This axle joins a floor robot's drive wheel to the last gear of its gearbox, at 96 rpm and up to 0.69 N m, and carries 11 N in use and 310 N when someone steps on the robot. Taking the tyre's mid-plane as zero and outward as positive, the plastic wheel hub spans −10 to 1.2 mm, a sintered bush of 6 mm bore 3 to 13 mm, the plastic gear 13.2 to 19.6 mm, and a blind bore of 4.1 mm in the gearbox cover 19.8 to 24.6 mm. The gear goes on from outside and the hub from inside, their bores can be made to suit, and the gear's place along the axle must be certain; 400,000 axles are needed a year.

The axle must pass through the bush before the hub goes on, so diameters step down toward the wheel: 5.97 mm in the bush and 5 mm in the hub. The bush's middle is 8 mm from the tyre's. At 310 N the journal sees 310 × 8/20.9 = 119 MPa, which low-carbon steel carries.

At 400,000 a year the steps are cold headed from wire, with little waste. The journal is then ground for 0.03 mm of clearance.

Both press seats are knurled to drive plastic. At 0.69 N m the 10 mm long hub seat is sheared by only 1.8 MPa. The gear seat is 6.4 mm across.

A collar 8 mm across and 1 mm wide gives the gear a stop and keeps the axle from sliding inward through the bush. It lies within the gear's width, so the gear's inner face needs a recess 8.3 mm across and 1 mm deep round it. The outer end is a 4 mm tail, so the axle is held on both sides of the gear. Chamfers of 0.4 mm lead the ends in.

The model, in FreeCAD:

```python
"""Wheel axle. z runs outward from its inner end, which lies 8.8 mm inward of the tyre's mid-plane; the knurled seats are drawn plain."""

import FreeCAD as App
import Part
from FreeCAD import Vector

LEAD_IN = 0.4  # chamfer at both ends, and length of the cone up to the journal
AXLE_STEPS = [(5, 10), (5.97, 12), (6.4, 6.4), (4, 4.8)]
AXLE_COLLAR = (8, 1)


def spin(*points):
    """Revolves a profile of (radius, z) about z."""
    outline = [Vector(r, 0, z) for r, z in points]
    face = Part.Face(Part.makePolygon(outline + outline[:1]))
    return face.revolve(Vector(0, 0, 0), Vector(0, 0, 1), 360)


def axle_profile():
    """(radius, z) from one end of the axle to the other."""
    (hub, journal, seat, tail), (collar, width) = [d / 2 for d, _ in AXLE_STEPS], AXLE_COLLAR
    a, b, c, end = [sum(length for _, length in AXLE_STEPS[:k]) for k in (1, 2, 3, 4)]
    return [(0, 0), (hub - LEAD_IN, 0), (hub, LEAD_IN), (hub, a), (journal, a + LEAD_IN), (journal, b), (collar / 2, b), (collar / 2, b + width), (seat, b + width), (seat, c), (tail, c),
            (tail, end - LEAD_IN), (tail - LEAD_IN, end), (0, end)]


axle = spin(*axle_profile())

result = axle
Part.show(result)
```
